A drone's arm folds 90° sideways at mid-length, and three leads (two of 3.5 mm, one of 2.5) cross the fold. This part keeps them off the metal edges.

Datum: the end of the inner tube, on its axis, x outward. From there a metal socket runs on for 34 mm with a 33 mm bore. On the hinge side the socket is slotted from about x = 4 outward, to its full depth from x = 19, and the leads swing out through that slot as the arm folds. With the arm straight, a 16 mm high tongue fills the slot, its inner face 12 mm from the axis. The leads arrive side by side across the tongue's height, 4.5 mm apart, 7 mm off the axis toward the hinge. A bush on the outer half reaches back to x = 32. Underneath, at x = 8, the tip of an M4 stud stands 0.3 mm into the bore.

200 a year.

The leads need a smooth, rounded path that metal can't cut, in a shape with an opening on one side. Sintered PA12 gives that without tooling, and tumbling smooths it for the leads.

The guide is 32.7 mm across, a glue fit in the 33 bore, and 30 long, so it ends 2 mm short of the outer bush. A flat 11 mm from the axis clears the tongue by 1 mm. Inside runs a way 22 x 14 mm, wide enough for the three leads.

From x = 14 the wall on the hinge side is cut away, and a saddle of 9 mm radius takes its place. The leads bend round it when the arm folds. A groove 5 wide and 1 deep along the bottom clears the stud. The stud enters too little to set the angle, so the flat is lined up with the tongue before the glue cures.

The part in CadQuery (millimetres):

```python
"""Lead guide."""

import cadquery as cq

LEAD_IN = 0.5
NOSE_BORE = 33
LINER_PLAY, LINER_L, LINER_WALL, LINER_FLAT, LINER_WAY, LINER_SADDLE_R, LINER_SADDLE_AT, LINER_KEYWAY = 0.3, 30, 2, 11, (22, 14), 9, 14, (5, 1)

r, (wide, high) = (NOSE_BORE - LINER_PLAY) / 2, LINER_WAY

way = (
    cq.Workplane("YZ")
    .center(LINER_WALL - LINER_FLAT + wide / 2, 0)
    .rect(wide, high)
    .extrude(LINER_L)
    .edges("|X")
    .fillet(1.5)
)
opening = cq.Workplane("XY", origin=(LINER_SADDLE_AT, -2 * r, 0)).box(
    LINER_L, 2 * r, high, centered=(False, False, True)
)
saddle = (
    cq.Workplane("XY", origin=(LINER_SADDLE_AT, -LINER_FLAT, -(high + 1) / 2))
    .circle(LINER_SADDLE_R)
    .extrude(high + 1)
)
flat = cq.Workplane("XY", origin=(0, -LINER_FLAT - 2 * r, 0)).box(
    LINER_L, 2 * r, 3 * r, centered=(False, False, True)
)
keyway = cq.Workplane("XY", origin=(0, 0, -r)).box(
    LINER_L, *LINER_KEYWAY, centered=(False, True, False)
)

guide = (
    cq.Workplane("XY")
    .polyline([(0, 0), (0, r - LEAD_IN), (LEAD_IN, r), (LINER_L, r), (LINER_L, 0)])
    .close()
    .revolve(360, (0, 0, 0), (1, 0, 0))
    .cut(way)
    .cut(opening)
    .union(saddle)
    .cut(flat)
    .cut(keyway)
)

result = guide
```
